Cables enter a robot's hollow arm through round ports. A steel cover in two halves closes on a rubber cable gland after the cables are laid, and something must seal cover and gland to the casting.

Centre of the port as datum:
- Casting: machined boss 124 mm across, port 80 mm, four M6 threads on a 102 mm circle at 45°.
- Cover: 120 mm across, 4.76 mm thick, with a 0.6 mm gap between its halves and 6.6 mm holes on the same circle.
- Gland: its inner lip is 52.4 mm across and reaches 6 mm below the cover.
- The cover sits 1.7 mm above the boss when tight.
- Splash water, salt dust, traces of gear oil, 0 to 55 °C.
- The seal can be put in place before the cables are pulled through.
- 1,600 a year.

The leak to fear is the gap between the cover's halves, which a seal split in the same way would leave open. Since this one can go on before the cables, it is a single ring that bridges the joint.

NBR stands the traces of oil, and a steel-rule die cuts the ring from 2 mm strip in one stroke. Tightened to 1.7 mm it is squeezed by 15 %.

The outside follows the cover at 120 mm. The hole is 51 mm, 1.4 mm less than the gland's lip, so the rubber stretches over the lip and seals there too. It also holds the ring in the middle while the halves go on.

Four 6.6 mm holes let the screws pass. Between them and the edge of the port there is still a sealing land of 7.7 mm.

CAD program (FreeCAD, mm):

```python
"""Port gasket. In one piece, so that it bridges the joint of the cover; its hole grips the inner lip of the gland."""

import math
import FreeCAD as App
import Part
from FreeCAD import Vector

CLEAR = {3: 3.4, 4: 4.5, 5: 5.5, 6: 6.6, 8: 9, 10: 11, 12: 13.5, 16: 17.5, 24: 26}
PORT_COVER = 120
PORT_CIRCLE = 102
PORT_SEAL = 51
GASKET = 2


def polar(radius, angle):
    return Vector(radius * math.cos(math.radians(angle)), radius * math.sin(math.radians(angle)), 0)


def circle_of(count, radius, start=0):
    return [polar(radius, start + 360 * k / count) for k in range(count)]


gasket = Part.makeCylinder(PORT_COVER / 2, GASKET)
gasket = gasket.cut(Part.makeCylinder(PORT_SEAL / 2, GASKET))
for point in circle_of(4, PORT_CIRCLE / 2, 45):
    gasket = gasket.cut(Part.makeCylinder(CLEAR[6] / 2, GASKET, point))

result = gasket
Part.show(result)
```
